A cargo drone lands on two level skid tubes, and this part is what touches the ground.
- Tube: 25 mm outside, with a straight run of 420 mm between bends. Each tube carries two of these parts.
- The part must pass over the bends, where the tube is up to 8% oval.
- A collar, 6 mm long and 36 mm across, will stand at each end and stop it sliding along. The collars must not touch flat ground.
- Weight: 67 kg loaded, shared by four.
- Touchdown at 0.5 m/s on grass and concrete, in sun, rain and frost.
- It should grip, and should not turn on the tube by itself.
- Needed: 480 a year.

A sleeve that must stretch over a bend and then grip a straight tube points to rubber. I choose EPDM because it stands sun, rain and frost, and press it in a mould round a mandrel. At 480 a year a simple mould is worth having.

The bore is 24.4 mm on a 25 mm tube. The 0.6 mm of stretch holds the sleeve without glue, and it still opens enough to pass the oval bends.

Outside it measures 42 mm, and about 42.4 mm once stretched over the tube, so it reaches 3.2 mm lower than the collars. Standing still, each sleeve carries 67 / 4 = 16.75 kg, or 164 N, and EPDM of 60 Shore A gives about 0.7 mm. At touchdown, with legs that I reckon give 1 mm for every 80 N on a sleeve, the push is about 0.5 x √(16.75 x 80,000) = 580 N. A sleeve of 37 mm, with 6.3 mm of rubber, would give about 1.3 mm under it but reach only 0.7 mm lower than the collars, so they would strike flat concrete, for want of some 0.6 mm. The 8.8 mm of rubber here gives about 1.3 x 8.8 / 6.3 = 1.8 mm, which leaves 1.4 mm under the collars. On soft ground the collars may touch even so.

Each sleeve is 88 mm long. Two of them with four collars take 200 mm of the 420 mm run. Five broad ribs are parted by grooves 4 mm wide and 2 mm deep, which give edges to grip wet ground. Under the grooves 6.8 mm of rubber remains, and 8.8 mm under the ribs. The ribs' edges are rounded to 1.5 mm.

The part in build123d (millimetres):

```python
"""Foot."""

from build123d import *

FOOT_D = 42  # keeps the collars off flat ground when the rubber gives at touchdown
FOOT_L = 88
FOOT_RIBS = 5
RIB_DEPTH = 2
FOOT_BORE = 24.4  # stretched over the skid

pitch = FOOT_L / FOOT_RIBS
with BuildPart() as foot:
    with BuildSketch(Plane.XZ) as profile:
        with Locations(*[((FOOT_BORE + FOOT_D) / 4, pitch * (k + 0.5) - FOOT_L / 2) for k in range(FOOT_RIBS)]):
            Rectangle((FOOT_D - FOOT_BORE) / 2, pitch - 4)
        with Locations(((FOOT_BORE + FOOT_D) / 4 - RIB_DEPTH / 2, 0)):
            Rectangle((FOOT_D - FOOT_BORE) / 2 - RIB_DEPTH, FOOT_L)
        fillet(profile.vertices().group_by(Axis.X)[-1], 1.5)
    revolve(axis=Axis.Z)

result = foot.part
```
